The pelvis of a small two-legged robot holds the two servos that turn its legs. Datum: on its rear face, midway between the servos and level with the centres of the hub patterns.

- Two servos, shafts down, 39 mm to either side and 14.6 mm ahead. Cases 40 x 19.8 mm, centred 29 mm to either side, reach 18.7 mm above datum.
- Their ears seat from below, 8 mm under datum. M3 holes 4.25 and 53.75 mm to either side, 9.6 and 19.6 mm ahead; the inner four take clinch nuts, the outer four the 4 mm brass eyelets that locate the servos (all 4.2 mm holes).
- Controller standoffs: M3, 4.25 mm to either side, at datum height and 10 mm above.
- Its unfused pins stand 25 mm ahead, within 6 mm of the middle, 14 to 24 mm up: keep metal 2 mm away.
- A deck lies 15.9 mm below datum.
- Behind each servo, two hub patterns (8 mm hole, four 2.2 mm holes on a 16.7 mm circle), 8.33 mm either side of the case's middle.
- Each shaft: 1 N m in torsion, 0.4 N m sideways.
- 100 a year.

Two separate holders would need a joint between the legs, and its error would show at both feet. One blank 116 mm long fixes both servos in a single laser cut. It is 1.52 mm 5052-H32, folded, tumbled and black anodised.

Three tabs fold forward for the ears. The middle one is 17.5 mm wide and serves both servos. Between the tabs, two tongues run down to 12.2 mm below datum. Without them the lowest hub screws, at 8.33 mm, would have no metal around them. They still clear the deck by 3.7 mm.

A 24.8 mm flange along the top stiffens the rear web and stands 3 mm above the servos. The controller's pins come level with it, so a notch 16 mm wide and 13.5 mm deep opens its middle. The tabs are bent first and the flange last, with a gooseneck punch that reaches past them. The flange also has a row of 3 mm holes.

The model, in CadQuery:

```python
"""Pelvis. The origin is the brief's datum; x runs to the robot's right, y down, z ahead."""

import math
import cadquery as cq

SHEET = 1.52
SETBACK = 2 * SHEET  # from a flange's outer face to the start of its bend
RELIEF_W = 1.6
CORNER_R = 0.8
HUB_D = 8
HUB_SCREW_D = 2.2  # close clearance for M2, so that the screws clock a joint
HUB_R = 8.33
SHAFT_OFF = 10  # shaft from the middle of the case
EAR_PITCH_L = 49.5
EAR_PITCH_W = 10
CRADLE_L, CRADLE_H = 58, 24.8
AXIS_H = 14.6
WALL_W = 42
WING_Y = 17.5
TAB_W, TAB_Y = 8.75, 8
TONGUE_Y = 12.2
BRACKET_HOLE_D = 4.2
PELVIS_R, PELVIS_WALL_Y = 2.5, 23.2
NOTCH_DEPTH = 13.5
FLANGE_HOLE_D, FLANGE_HOLE_X = 3, 17.5
ON_EDGE = (True, False, False)

SEATS = (-CRADLE_L / 2, CRADLE_L / 2)  # middles of the servo seats
WALL_WIDTH = CRADLE_L + WALL_W
EAR_COLUMNS = [x + k * EAR_PITCH_L / 2 for x in SEATS for k in (-1, 1)]


def cradle_base():
    tongue_w = CRADLE_L - 2 * TAB_W - 2 * RELIEF_W
    tongue = (
        cq.Workplane("XY")
        .box(tongue_w, TONGUE_Y, SHEET, centered=ON_EDGE)
        .edges("|Z and >Y")
        .fillet(CORNER_R)
    )
    wall_root = (
        cq.Workplane("XY")
        .box(WALL_WIDTH, PELVIS_WALL_Y - SETBACK, SHEET, centered=ON_EDGE)
        .translate((0, SETBACK - PELVIS_WALL_Y, 0))
    )
    base = (
        cq.Workplane("XY")
        .box(2 * CRADLE_L, WING_Y + TAB_Y - SETBACK, SHEET, centered=ON_EDGE)
        .translate((0, -WING_Y, 0))
        .edges("|Z and <Y")
        .fillet(PELVIS_R)
        .union(wall_root)
    )
    for x in SEATS:
        base = base.union(tongue.translate((x, 0, 0)))

    reliefs = [(x + k * (tongue_w + RELIEF_W) / 2, TAB_Y - SETBACK) for x in SEATS for k in (-1, 1)]
    hubs = [(x + k * HUB_R, 0) for x in SEATS for k in (-1, 1)]
    screws = [(x + k * HUB_R, 0) for x in SEATS for k in (-2, 0, 2)]
    screws += [(x, k * HUB_R) for x, _ in hubs for k in (-1, 1)]
    ears = [(x, y) for x in EAR_COLUMNS for y in (0, -EAR_PITCH_W)]
    return (
        base
        .pushPoints(reliefs).slot2D(2 * RELIEF_W, RELIEF_W, 90).cutBlind(SHEET)
        .pushPoints(hubs).circle(HUB_D / 2).cutBlind(SHEET)
        .pushPoints(screws).circle(HUB_SCREW_D / 2).cutBlind(SHEET)
        .pushPoints(ears).circle(BRACKET_HOLE_D / 2).cutBlind(SHEET)
    )


def flange(x, y, outward, width):
    """A flange with its bend. x, y: the outer corner of the bend; outward: 1 or -1 along y."""
    c = math.sqrt(0.5)
    outer, inner = SETBACK * (1 - c), SETBACK - SHEET * c
    return (
        cq.Workplane("YZ", origin=(x, y, 0))
        .moveTo(-outward * SETBACK, 0)
        .threePointArc((-outward * outer, outer), (0, SETBACK))
        .lineTo(0, CRADLE_H)
        .lineTo(-outward * SHEET, CRADLE_H)
        .lineTo(-outward * SHEET, SETBACK)
        .threePointArc((-outward * inner, inner), (-outward * SETBACK, SHEET))
        .close()
        .extrude(width / 2, both=True)
    )


def flange_holes(y, points, diameter):
    return (
        cq.Workplane("XZ", origin=(0, y, 0))
        .pushPoints(points)
        .circle(diameter / 2)
        .extrude(2 * SHEET, both=True)
    )


def pelvis_wall():
    notch = (
        cq.Workplane("XY")
        .box(CRADLE_L - WALL_W, 4 * SHEET, 2 * NOTCH_DEPTH)
        .translate((0, -PELVIS_WALL_Y, CRADLE_H))
    )
    holes = [(x + k * d, AXIS_H) for x in SEATS for k in (-1, 1) for d in (SHAFT_OFF, FLANGE_HOLE_X)]
    return (
        flange(0, -PELVIS_WALL_Y, -1, WALL_WIDTH)
        .cut(notch)
        .edges("|Y")
        .fillet(PELVIS_R)
        .cut(flange_holes(-PELVIS_WALL_Y, holes, FLANGE_HOLE_D))
    )


# Tabs for the servos' ears, and a wall past their bottoms, which in the pelvis face up.
result = cradle_base().union(pelvis_wall())
end = CRADLE_L - TAB_W / 2
for middle, width in ((-end, TAB_W), (0, 2 * TAB_W), (end, TAB_W)):
    result = result.union(flange(middle, TAB_Y, 1, width).edges("|Y").fillet(PELVIS_R))

ear_holes = [(x, AXIS_H + k * EAR_PITCH_W / 2) for x in EAR_COLUMNS for k in (-1, 1)]
result = result.cut(flange_holes(TAB_Y, ear_holes, BRACKET_HOLE_D))
```
